This lever closes the underside of a hand-wired data jack, helps to press the wiring cap home, and locks to an opposing lever until someone lifts it free. Taking its hinge axis as datum, with the jack's inside upward, its housing has a 1.6 mm bore for 5.1 mm to each side of the middle and 2.0 mm bores beyond. A flange from 1.0 to 2.1 mm ahead of the axis shuts the journals in, and its edge, 0.4 mm below the axis, stops the lever when it is 90 degrees open. The cap's back ends 12.7 mm rearward and pushes with up to 103 N; the fingers' limit is 80 N. The opposing lever's side walls, 16.4 mm apart outside, come down to 8.2 mm up, with a rebate in their inner edges, 15.5 mm across and 0.6 mm high, for locating. It carries two catches, 1.2 mm wide, 6.45 mm off the middle, reaching from 18.0 to 18.9 mm rearward with their holding faces 14.75 mm up, and a cable saddle 9.0 mm wide. Two teeth on it can bear on slanted faces 32 degrees off upright, starting 13.7 mm rearward. A cable of up to 7 mm passes 8.65 mm up. V-0, 1,000,000 a year.

Locking without a separate spring means arms that bend, so I choose moulded V-0 polycarbonate. Two arms rise from the rear wall, 7.2 mm long and about 1.1 mm thick. Each has a 1.6 x 1.8 mm window that drops over a catch and holds it by about 0.7 mm. Their roots are rounded at 1.4 mm to spread the bending. They stand 9.4 mm apart, which lets the 9.0 mm saddle pass, and the cut-out between them ends in an 8.4 mm round for the cable.

The lever is 18 mm long to the rear wall. Blocks in its rear corners meet the cap 12.7 mm behind the hinge and 8.1 mm up, so 103 N asks 103 x 8.1 / 16.2 = 52 N at the end of the flat outside, before friction. Their backs slant at 32 degrees for the opposing teeth, and windows from outside core them.

Thin tongues along the rim locate the two side walls. A 1.4 mm hinge bar ends in 1.8 mm journals. A slide from the rear opens the arms' windows.

The part in CadQuery (millimetres):

```python
"""Lower wing. The origin is on its hinge axis, y runs rearward and z points to its outside, so the brief's up is -z here."""

from math import radians, tan
import cadquery as cq

DRAFT, PLAY = 0.6, 0.1
REAR = 13.4
EDGE_R = 0.3
FLANGE_Z = 9.05
PIVOT_Y = 14.4
PIVOT_Z = 8.65
BAR_D, JOURNAL_R, JOURNAL_X, HEEL_X, EAR_X = 1.4, 0.9, 5.3, 6.7, 7.45
WING_W, WING_L, WING_TOP, WING_WALL, PLATE_T, PLATE_Y = 16.4, 18.0, 2.0, 1.08, 1.2, 3.0
LOWER_RIM = -8.2
RIM_END = 15.7
TONGUE_H = 0.5
TONGUE_T = 0.45
EAR_Z, EAR_TOP, EAR_END = 0.5, 2.2, 3.9
WING_NOSE = [(1.3, -6.3), (REAR - PIVOT_Y, -5.1), (-0.7, EAR_Z), (2.0, EAR_TOP), (EAR_END - 0.3, EAR_TOP), (EAR_END, WING_TOP)]
CAM_Y, CAM_X, CAM_Z, CAM_LAND = 12.7, 3.55, -8.1, 1.0
TOOTH_H = 2.1
TOOTH_SLANT = 32
WINDOW_X, WINDOW_Y, WINDOW_W, WINDOW_L, WINDOW_DEPTH = 5.85, 15.5, 2.4, 2.6, 6.6
CABLE_R = 4.2
COLLAR_END = 23.4
CATCH_X = 6.45
CATCH_W = 1.2
CATCH_TOP = -2.55
ARM_X, ARM_Y, ARM_BACK, ARM_ROOT, ARM_TIP, ARM_R = 4.7, 18.1, 19.25, -9.9, -17.1, 1.4
ARM_EYE_W, ARM_EYE_H, ARM_EYE_Z = CATCH_W + 0.4, 1.8, -2 * PIVOT_Z - CATCH_TOP - 1.5 * PLAY
LOWER_REAR = [(16.2, WING_TOP), (WING_L - 0.1, 0.3), (WING_L, -4.0), (ARM_BACK, LOWER_RIM), (ARM_BACK, ARM_TIP),
              (ARM_Y + 0.1, ARM_TIP), (ARM_Y, ARM_ROOT), (RIM_END + 0.2, LOWER_RIM)]


def across(y):
    """The plane of (x, z) at y; it faces the front."""
    return cq.Workplane("XZ", origin=(0, y, 0))


def rect(a0, a1, b0, b1):
    return [(a0, b0), (a1, b0), (a1, b1), (a0, b1)]


def both_sides(half):
    """A symmetric outline from its right half."""
    return half + [(-a, b) for a, b in reversed(half)]


def lean(height):
    return height * tan(radians(DRAFT))


def prism(outline, width):
    """Extrudes a side view (y, z) to a width, about the middle."""
    return cq.Workplane("YZ").polyline(outline).close().extrude(width / 2, both=True)


def pair(outline, x0, x1):
    """Extrudes a side view (y, z) from x0 to x1, on both sides."""
    right = cq.Workplane("YZ", origin=(x0, 0, 0)).polyline(outline).close().extrude(x1 - x0)
    return right.union(right.mirror("YZ"))


def block_back(z):
    """The point at height z on the slanted back of a wing's block."""
    return CAM_Y + CAM_LAND + (z - CAM_Z) * tan(radians(TOOTH_SLANT)), z


def wing_shell(rear):
    """The wing without its latch; rear is the side view from the top down to the rim."""
    half, inner, back, under, rim = WING_W / 2, WING_W / 2 - WING_WALL, WING_L - PLATE_T, WING_TOP - PLATE_T, rear[-1][1]
    front, above, heel = -3, 3, FLANGE_Z - PIVOT_Z
    # The hollow leaves a block in each rear corner, which drives the cap home
    hollow = (
        cq.Workplane("XY", origin=(0, 0, CAM_Z))
        .polyline(both_sides([(inner, front), (inner, CAM_Y), (CAM_X, CAM_Y), (CAM_X, back)]))
        .close()
        .extrude(under - CAM_Z, taper=DRAFT)
        .intersect(prism([(front, CAM_Z), (back, CAM_Z), (back, under - 2.6), (back - 2.2, under), (front, under)], WING_W))
        .union(prism([(front, ARM_TIP), (back, ARM_TIP), (back, CAM_Z + TOOTH_H), block_back(CAM_Z + TOOTH_H - 0.6),
                      block_back(CAM_Z), (front, CAM_Z)], 2 * inner))
        .union(prism([(front, EAR_Z), (PLATE_Y, EAR_Z), (PLATE_Y, WING_TOP), (EAR_END, WING_TOP), (EAR_END, above),
                      (front, above)], 2 * EAR_X))
    )
    waist = both_sides([(half - lean(rim - ARM_TIP), ARM_TIP), (half, rim), (half - lean(above - rim), above)])
    # Windows that core the blocks
    windows = (
        cq.Workplane("YX", origin=(0, 0, WING_TOP))
        .pushPoints([(WINDOW_Y, -WINDOW_X), (WINDOW_Y, WINDOW_X)])
        .rect(WINDOW_L, WINDOW_W)
        .extrude(WINDOW_DEPTH, taper=DRAFT)
    )
    body = (
        prism([(WING_NOSE[0][0] + 0.1, rim), *WING_NOSE, *rear], WING_W)
        .intersect(across(front).polyline(waist).close().extrude(-COLLAR_END))
        .cut(hollow)
        .cut(windows)
    )
    # Heels that back the journals and land on the flange when the wing is wide open, and the hinge bar with a journal at each end
    heels = pair([(0, -JOURNAL_R), (PLATE_Y, -JOURNAL_R), (PLATE_Y, WING_TOP), (heel, WING_TOP), (heel, 0), (0, 0)], HEEL_X, EAR_X)
    bar = cq.Workplane("YZ").circle(BAR_D / 2).extrude(JOURNAL_X, both=True)
    body = body.union(heels).union(bar)
    for side in (-1, 1):
        journal = cq.Workplane("YZ", origin=(side * JOURNAL_X, 0, 0)).circle(JOURNAL_R).extrude(side * (half - EDGE_R - JOURNAL_X))
        body = body.union(journal)
    return body


def cable_notch():
    """The lower wing's cut-out for the cable and the opposing lever's saddle, which leaves its two latch arms."""
    depth = ARM_BACK - RIM_END
    outline = both_sides([(ARM_X + 0.1, ARM_TIP), (ARM_X, -PIVOT_Z), (CABLE_R - 0.3, 1.35 - PIVOT_Z)])
    cable = across(ARM_BACK).center(0, -PIVOT_Z).circle(CABLE_R).extrude(depth)
    return across(ARM_BACK).polyline(outline).close().extrude(depth).union(cable)


def arm_eyes():
    return (
        across(ARM_BACK)
        .pushPoints([(x, ARM_EYE_Z + ARM_EYE_H / 2) for x in (-CATCH_X, CATCH_X)])
        .rect(ARM_EYE_W, ARM_EYE_H)
        .extrude(ARM_BACK - ARM_Y)
        .edges("|Y")
        .fillet(EDGE_R)
    )


inner = WING_W / 2 - WING_WALL
wing = wing_shell(LOWER_REAR).cut(cable_notch())
# Round roots, tips and windows of the latch arms
roots = cq.selectors.BoxSelector((-WING_W, ARM_Y - 0.1, ARM_ROOT - 0.1), (WING_W, ARM_Y + 0.1, ARM_ROOT + 0.1))
wing = wing.edges(roots).fillet(ARM_R)
wing = wing.edges("|Y").edges("<Z").fillet(ARM_R)
wing = wing.cut(arm_eyes())
# Tongues along the rim
wing = wing.union(pair(rect(PLATE_Y, RIM_END - 0.5, LOWER_RIM - TONGUE_H, LOWER_RIM), inner, inner + TONGUE_T))

result = wing
```
